A 610 x 610 mm HEPA filter is clamped against a thin sheet-metal seat with a 570 mm square window, and this part stiffens the seat from behind so that the filter's 10 mm gasket, set to 5.5 mm at the studs, stays below 7 mm everywhere. From the window's centre, the four M8 clamping studs stand on the seat at 295 mm to each side, 312 below and 324 above; the gasket pushes back with an estimated 1.55 kN in all. Behind the seat lies an air chamber 740 mm wide, 1,100 high and 95.5 deep, fed from below by a blower outlet of 146 x 74 mm whose air must get past the part and through the window, and 800 a year are wanted for a case that is painted after welding.

Between the studs, the gasket tries to bow the seat backward, so the part needs depth behind the window's edge. I fold it from 1.5 mm galvanised sheet as a tray of 625 x 660 mm with the same 570 mm window and 40 mm flanges all round.

Standing on edge, a flange has 1.5 x 40³ / 12 = 8,000 mm⁴; the flat 27.5 mm rim at the window's side has only 8 mm⁴. I estimate that the gap at mid-side then grows to 6.6 mm, which is still to be tested.

The tray is taller than wide because the studs stand above and below the filter. Its 45 mm rims there lie behind all four, so their pull goes into two layers of sheet.

The flanges also stand in the air's way, but leave 55.5 mm to the case's back, and 625 x 55.5 = 34,700 mm² under the lower edge is three times the blower's outlet of 10,800 mm².

The part in FreeCAD (millimetres):

```python
"""Seat frame."""

import FreeCAD as App
import Part
from FreeCAD import Vector

STOUT = 1.5


def grown(size, by):
    return size[0] + 2 * by, size[1] + 2 * by


HEPA = 610
HEPA_RIM = 20
HEPA_WINDOW = grown((HEPA, HEPA), -HEPA_RIM)
SEAT_FRAME, SEAT_FRAME_H = (625, 660), 40  # stiffens the sealing face and backs all four studs


def trough(wide, length, low, high, radius):
    """A block along y from z = low to z = high, with its two long bottom edges rounded."""
    block = Part.makeBox(wide, length, high - low, Vector(-wide / 2, -length / 2, low))
    edges = [e for e in block.Edges
             if abs(e.CenterOfMass.z - low) < 1e-6 and abs(abs(e.CenterOfMass.x) - wide / 2) < 1e-6
             and abs(e.CenterOfMass.y) < 1e-6]
    return block.makeFillet(radius, edges)


def channel(wide, high, t, r, length):
    """A channel along y; r: inside radius of the folds."""
    return trough(wide, length, 0, high, r + t).cut(trough(wide - 2 * t, length, t, high, r))


def tray(size, high, t, r):
    """A pan on z = 0 with four flanges and relieved corners."""
    floor = grown(size, -r - t)
    along_y = channel(size[0], high, t, r, floor[1])
    along_x = channel(size[1], high, t, r, floor[0]).rotated(Vector(0, 0, 0), Vector(0, 0, 1), 90)
    return along_y.fuse(along_x).removeSplitter()


def opening(size, corner=3, reach=5):
    block = Part.makeBox(size[0], size[1], 2 * reach, Vector(-size[0] / 2, -size[1] / 2, -reach))
    uprights = [e for e in block.Edges if abs(e.CenterOfMass.z) < 1e-6]
    return block.makeFillet(corner, uprights)


frame = tray(SEAT_FRAME, SEAT_FRAME_H, STOUT, STOUT)
frame = frame.cut(opening(HEPA_WINDOW))

result = frame
Part.show(result)
```
